Behind the right-hand skirt of a delivery robot lies its slide-out battery. This part is that skirt, and it must come off quickly. Heights are from the ground, lengths back from the front panel, widths from the centre line.

- Above: the body skin's lower edge, at 315 mm high and 255 mm out. Two ribs bonded inside the hatch will hook behind it.
- Below: two M6 screws from underneath, 200 mm out, at 335 and 445 mm back. They enter a frame tube whose nut flanges end at 128 mm high. Sleeves of 7.8 mm surround the screws.
- Battery handle: reaches 239.5 mm out, between 245 and 265 mm high.
- Tyres: 270 mm across, centred 135 mm high, at 100 and 680 mm back. They rise 20 mm, and the rear one moves 6 mm forward as it does. Both are 96 mm wide, centred 232 mm out. The front one also steers, by up to 37 degrees, about an upright pin 165 mm out.
- Sun, frost, splashes and stones. 40 a year.

It is an outdoor panel with straight lines, so I cut it from 3 mm ASA sheet, which stands sunlight, and bend it hot along one line. That needs no mould at 40 a year.

The side leans in by 19 mm over its height, from 254 mm out at the top to 235 mm at the bottom. At the battery's handle this still leaves nearly 5 mm. The bottom turns inward through a 9 mm radius into a flange that reaches the frame tube. The flange has an 8 mm hole at the front screw, slightly larger than the sleeve, and at the rear one a slot, 8 mm wide and 9 mm long from front to back, which gives the plastic room to move. With two round holes, and so 0.1 mm round each sleeve, the 110 mm between them could change by only 0.2 mm; 40 degrees of heat or frost changes it by about 0.35 mm against the steel tube (110 x 0.00008 x 40). The slot leaves 0.6 mm at each end of its sleeve, so with the front hole's 0.1 mm the distance can change by 0.7 mm either way.

The top edge stops at 314 mm, 1 mm under the skin. The ends slope with the wheel arches: about 450 mm long at the top and 172 mm at the bottom. That keeps about 28 mm from the tyres when they run straight. When they have risen fully, 15 mm is left at the front one and nearly 11 mm at the rear one. Steering swings the front one closer at first, as its pin stands further in: fully risen and turned by some 18 degrees, it still clears the hatch by about 10 mm.

The part in FreeCAD (millimetres):

```python
"""Battery hatch. The right skirt, which comes off by two screws"""

import math

import FreeCAD as App
import Part
from FreeCAD import Vector

AFT = Vector(0, 1, 0)
HALF_W, BODY_L, SKIN = 255, 800, 3
BODY_Z = 315
SEAM = 1
CREASE_Z, SKIRT_X, SKIRT_Z, SKIRT_R = 322, 235, 125, 9
ARCH_TOP, ARCH_FOOT, ARCH_Z = (163, 616), (305, 477), 142
SKIRT_FLANGE_X, SKIRT_SCREW_Y = 188, (335, 445)
BAY_X = 200


SKIRT_LEAN = (HALF_W - SKIRT_X) / (CREASE_Z - SKIRT_Z)
SKIRT_EDGE = [(ARCH_TOP[0], BODY_Z), (ARCH_FOOT[0], ARCH_Z), (ARCH_FOOT[0], 0), (ARCH_FOOT[1], 0), (ARCH_FOOT[1], ARCH_Z), (ARCH_TOP[1], BODY_Z)]


def skirt_at(z):
    return SKIRT_X + (z - SKIRT_Z) * SKIRT_LEAN


def skirt_section(top):
    """The section of the bent sheet, from the flange up to the height top."""
    lean = math.atan(SKIRT_LEAN)
    start, end = -math.pi / 2, -lean
    centre = Vector(SKIRT_X - SKIRT_R * math.tan((end - start) / 2), 0, SKIRT_Z + SKIRT_R)

    def bend(r):
        return [centre + Vector(r * math.cos(a), 0, r * math.sin(a)) for a in (start, (start + end) / 2, end)]

    outer, inner = bend(SKIRT_R), bend(SKIRT_R - SKIN)
    flange_out = Vector(SKIRT_FLANGE_X, 0, SKIRT_Z)
    flange_in = Vector(SKIRT_FLANGE_X, 0, SKIRT_Z + SKIN)
    top_out = Vector(skirt_at(top), 0, top)
    top_in = top_out + Vector(-SKIN * math.cos(lean), 0, SKIN * math.sin(lean))
    curves = [
        Part.LineSegment(flange_out, outer[0]),
        Part.Arc(*outer),
        Part.LineSegment(outer[2], top_out),
        Part.LineSegment(top_out, top_in),
        Part.LineSegment(top_in, inner[2]),
        Part.Arc(*inner[::-1]),
        Part.LineSegment(inner[0], flange_in),
        Part.LineSegment(flange_in, flange_out),
    ]
    return Part.Face(Part.Wire([c.toShape() for c in curves]))


def slot(x, y, z, length, width, depth):
    """A slot along y, centred on x and y, that rises from z."""
    r, h = width / 2, (length - width) / 2
    curves = [
        Part.LineSegment(Vector(x + r, y - h, z), Vector(x + r, y + h, z)),
        Part.Arc(Vector(x + r, y + h, z), Vector(x, y + h + r, z), Vector(x - r, y + h, z)),
        Part.LineSegment(Vector(x - r, y + h, z), Vector(x - r, y - h, z)),
        Part.Arc(Vector(x - r, y - h, z), Vector(x, y - h - r, z), Vector(x + r, y - h, z)),
    ]
    return Part.Face(Part.Wire([c.toShape() for c in curves])).extrude(Vector(0, 0, depth))


def side_skin(section, edge):
    """A left-hand panel, from its section and its outline seen from the side. A skirt leans in between the wheels, and is screwed on from below."""
    panel = section.extrude(AFT * BODY_L)
    side = Part.Face(Part.makePolygon([Vector(0, y, z) for y, z in edge + edge[:1]]))
    panel = panel.common(side.extrude(Vector(HALF_W + 1, 0, 0)))
    panel = panel.cut(Part.makeCylinder(8 / 2, SKIN, Vector(BAY_X, SKIRT_SCREW_Y[0], SKIRT_Z)))  # 0.1 mm clear of the sleeve all round
    panel = panel.cut(slot(BAY_X, SKIRT_SCREW_Y[1], SKIRT_Z, 9, 8, SKIN))  # room for the plastic to grow along the frame tube
    return panel


part = side_skin(skirt_section(BODY_Z - SEAM), SKIRT_EDGE)

result = part.mirror(Vector(0, 0, 0), Vector(1, 0, 0))
Part.show(result)
```
